- What it does: holds four battery packs on top of a drone's deck, where the crew swaps them by hand.
- Packs: each 64 mm wide, 175 mm long, 58 mm high and 1.3 kg, side by side across the aircraft. They need foam under them and at the ends of the row.
- Datum: the deck's centre, at its top face; x across the aircraft, y toward the tail.
- Fixing points: M4 threads at (±158, ±52).
- Deck: a frame round a window, which is open out to x = ±132. The window begins at y = -86 in the middle and at -116 at x = ±60, from where its edge slants to -72 at x = ±132, and ends at y = 38, or at 70 within x = ±44. Four screw heads, 5.7 mm wide and 1.65 mm high, stand on the deck at (±56, 56) and (±100, 56).
- Straps: one along each pack, 20 mm wide and 1.5 mm thick.
- Room: a fan begins at y = -96 and the battery sockets at y = 95.
- Loads: about 410 N downward from all packs in a hard landing; 36 N sideways when the aircraft is carried at 45°.
- Outdoor temperatures, under a cover.
- Volume: 100 a year. Keep it light.

The packs need a shallow tray with stops on all four sides. One piece of 1 mm 5052 sheet does it, laser-cut, bent and anodised.

The tray is 186 mm wide, which fits between fan and sockets, and 330 mm long, so that it reaches the screws. Its long sides are bent up by 18 mm. Each has four slots of 23 × 4 mm for the straps, one per pack.

The ends can't simply be bent up, because the screws lie further out than the packs. So a lip 70 mm wide and 16 mm high is lanced from the floor at each end. The lips stand 263 mm apart, which takes the row of packs with 1 mm gaps and 2 mm of foam at each end. The sideways load bends a lip with 36 N × 10.5 mm / 11.7 mm³ = 32 MPa. The floor behind the lip is weaker, because the windows leave only a 14 mm web there and a 5 mm strip along the lip's foot. The web alone would see 378 N mm / 2.33 mm³ = 162 MPa, about the least yield of 5052-H32, 160 MPa. The strip takes a share, so the lip holds, but with little to spare.

Eight windows of 54 × 62 mm lighten the floor under the packs, and each of the rear four clears a screw head on the deck. A hard landing brings the sheet, where it spans the deck's window, near its yield by estimate, so it needs a look afterwards.

The part in build123d (millimetres):

```python
"""Battery rack."""

from build123d import *

M4_CLEAR = 4.5


def four(x, y):
    return [(x, y), (-x, y), (-x, -y), (x, -y)]


def outline(*corners):
    """A flat face through corners (x, y) or (x, y, radius)."""
    face = Face(Wire.make_polygon([c[:2] for c in corners]))
    for x, y, radius in (c for c in corners if len(c) > 2 and c[2]):
        face = face.fillet_2d(radius, [face.vertices().sort_by_distance((x, y, 0))[0]])
    return face if face.normal_at().Z > 0 else -face


def holes(spots, d):
    with BuildSketch() as pattern:
        with Locations(*spots):
            Circle(d / 2)
    return pattern.sketch


PILLAR_SPOTS = [(158, 52), (158, -52)]
WALL_T = 1
WALL_BEND = 2
PACK_SIZE, PACK_PITCH = (64, 175, 58), 65
PACK_SPOTS = [((k - 1.5) * PACK_PITCH, 0) for k in range(4)]


def bent_strip(corners, thickness, radius):
    """The section of a strip through corners of its outer face; it bends to the left."""
    ways = [(Vector(*b) - Vector(*a)).normalized() for a, b in zip(corners, corners[1:])]
    lefts = [Vector(-w.Y, w.X) for w in (ways[0], *ways, ways[-1])]
    inner = [tuple(Vector(*c) + (a + b) * (thickness / (1 + a.dot(b))))[:2] for c, a, b in zip(corners, lefts, lefts[1:])]
    return outline(corners[0], *[(*c, radius + thickness) for c in corners[1:-1]], corners[-1], inner[-1], *[(*c, radius) for c in inner[-2:0:-1]], inner[0])


RACK_HALF = 93
RACK_END = 165
RACK_T = WALL_T
RACK_SIDE = 18
RACK_SCREWS = four(*PILLAR_SPOTS[0])
LIP_W, LIP_H, LIP_WINDOW, LIP_PAD = 70, 16, (154, 76), (11, 66, 2)  # a lip, lanced from the window at each end and faced with foam, keeps the outer packs from sliding sideways
LIP_X = (3 * PACK_PITCH + PACK_SIZE[0]) / 2 + LIP_PAD[2] + RACK_T
LIP_ROOT = LIP_X - RACK_T - WALL_BEND
STRAP_SLOT = (23, 4)
STRAP_SLOT_UP = 10


def rack_openings():
    with BuildSketch() as openings:
        with Locations(*PACK_SPOTS), Locations((0, 35), (0, -41)):
            RectangleRounded(54, 62, 10)
        with PolarLocations(LIP_ROOT, 2):
            Rectangle(LIP_WINDOW[0] - LIP_ROOT, LIP_WINDOW[1], align=(Align.MIN, Align.CENTER))
        add(holes(RACK_SCREWS, M4_CLEAR))
    return openings.sketch


with BuildPart() as rack:
    with BuildSketch(Plane.YZ):
        add(bent_strip([(-RACK_HALF, RACK_SIDE), (-RACK_HALF, 0), (RACK_HALF, 0), (RACK_HALF, RACK_SIDE)], RACK_T, WALL_BEND))
    extrude(amount=RACK_END, both=True)
    extrude(rack_openings(), amount=RACK_T, mode=Mode.SUBTRACT)
    with BuildSketch(Plane.XZ):
        lip = bent_strip([(LIP_ROOT - 1, 0), (LIP_X, 0), (LIP_X, LIP_H)], RACK_T, WALL_BEND)
        add([lip, lip.mirror(Plane.YZ)])
    extrude(amount=LIP_W / 2, both=True)
    with BuildSketch(Plane.XZ):
        with Locations(*[(x, STRAP_SLOT_UP) for x, _ in PACK_SPOTS]):
            RectangleRounded(*STRAP_SLOT, 1)
    extrude(amount=RACK_HALF, both=True, mode=Mode.SUBTRACT)

result = rack.part
```
